At the top of a robot's push rod, a fork holds the elbow's tail between its cheeks. Please design the pin. All positions are from the joint's middle plane.

One cheek runs from 34 to 62 with a 34 bore. The other has a blind 25 socket from −30 to −44, then an M12 thread to −62. Between the cheeks sit two taper roller bearings with 25 bores, centred about 22 either side, with a spacer and sealing discs; the stack runs from −30 to 30, 4 mm short of the wide cheek, and has to be clamped endwise.

The rod pushes and pulls with up to 51 kN. The pin stands still in its inner rings, and must go in from the 34 side and come out again on site. One per robot, 400 a year.

The pin has to clamp as well as carry, so it is stepped: 24.96 mm through the bearings and socket, 33.96 mm in the wide cheek. The shoulder between them, at 30, presses on the stack. An M12 screw through the middle pulls it into the far cheek's thread.

The thin end stops at −43.5, 0.5 mm short of the socket's floor. Otherwise it could bottom there and leave the bearings loose.

Bending is worst at the bearing beside the wide cheek. That cheek holds the pin from 34 to 60 and takes about 22.4 kN, 25 mm from the bearing's middle: 560 N m. With the 13 mm screw hole the section modulus is 1,414 mm³, so the pin sees about 396 MPa. Heat-treated 42CrMo4 bar, turned, yields at about 1.9 times that.

Both diameters have a sliding fit, since the load stands still on the inner rings and the pin must come out by hand. The screw's head is sunk in a 20.5 mm counterbore.

With a plain bore, nothing could draw the pin out: its end lies 2 mm inside the cheek, and a drift through the far cheek's thread only enters the 13 mm hole. So the counterbore is tapped M22 × 1.5 for 12 mm from its mouth, to take a puller once the screw is out. The screw's 18 mm head passes through that thread.

The model, in build123d:

```python
"""Rod pin. It slides through the cones, whose load stands still, and stops short of its socket's floor, so that its screw clamps both cones and their spacer."""

from collections import namedtuple
from build123d import *

SLIP = 0.04
PULLER_D, PULLER_PITCH, PULLER_DEPTH = 22, 1.5, 12  # the puller's thread, drawn plain, in the mouth of the screw's counterbore
Bearing = namedtuple("Bearing", "name bore outside width cup", defaults=[0])
ROD_BEARING = Bearing("32005", 25, 47, 15, 11.5)
FORK_HALF = 62
PIN_FACE = 30


def section(points, edge=0):
    """A half section through corners (r, z), with its outside corners chamfered."""
    corners, turn = [], sum(a[0] * b[1] - a[1] * b[0] for a, b in zip(points, points[1:] + points[:1]))
    for before, here, after in zip(points[-1:] + points, points, points[1:] + points[:1]):
        here, back, on = Vector(here), Vector(before) - Vector(here), Vector(after) - Vector(here)
        if edge and here.X and on.cross(back).Z * turn > 0 and abs(back.dot(on)) < 1e-6 and min(back.length, on.length) > 1.9 * edge:
            corners += [here + back.normalized() * edge, here + on.normalized() * edge]
        else:
            corners.append(here)
    return Face(Wire.make_polygon([(c.X, 0, c.Y) for c in corners]))


def steps(z, *lengths):
    """Corners of a stepped shaft or bore that starts at z: each length is (diameter, where it ends)."""
    corners = []
    for d, end in lengths:
        corners += [(d / 2, z), (d / 2, end)]
        z = end
    return corners


def turn(outside, inside=None, edge=0.5, mode=Mode.ADD):
    """Revolves the section between an outside and a bore, both listed from the same end."""
    inside = inside or [(0, outside[0][1]), (0, outside[-1][1])]
    revolve(section(outside + inside[::-1], edge), Axis.Z, mode=mode)


with BuildPart() as pin:
    turn(steps(-43.5, (ROD_BEARING.bore - SLIP, PIN_FACE), (34 - SLIP, FORK_HALF - 2)),
         steps(-43.5, (13, 40), (PULLER_D - PULLER_PITCH, FORK_HALF - 2 - PULLER_DEPTH), (PULLER_D, FORK_HALF - 2)))

result = pin.part
```
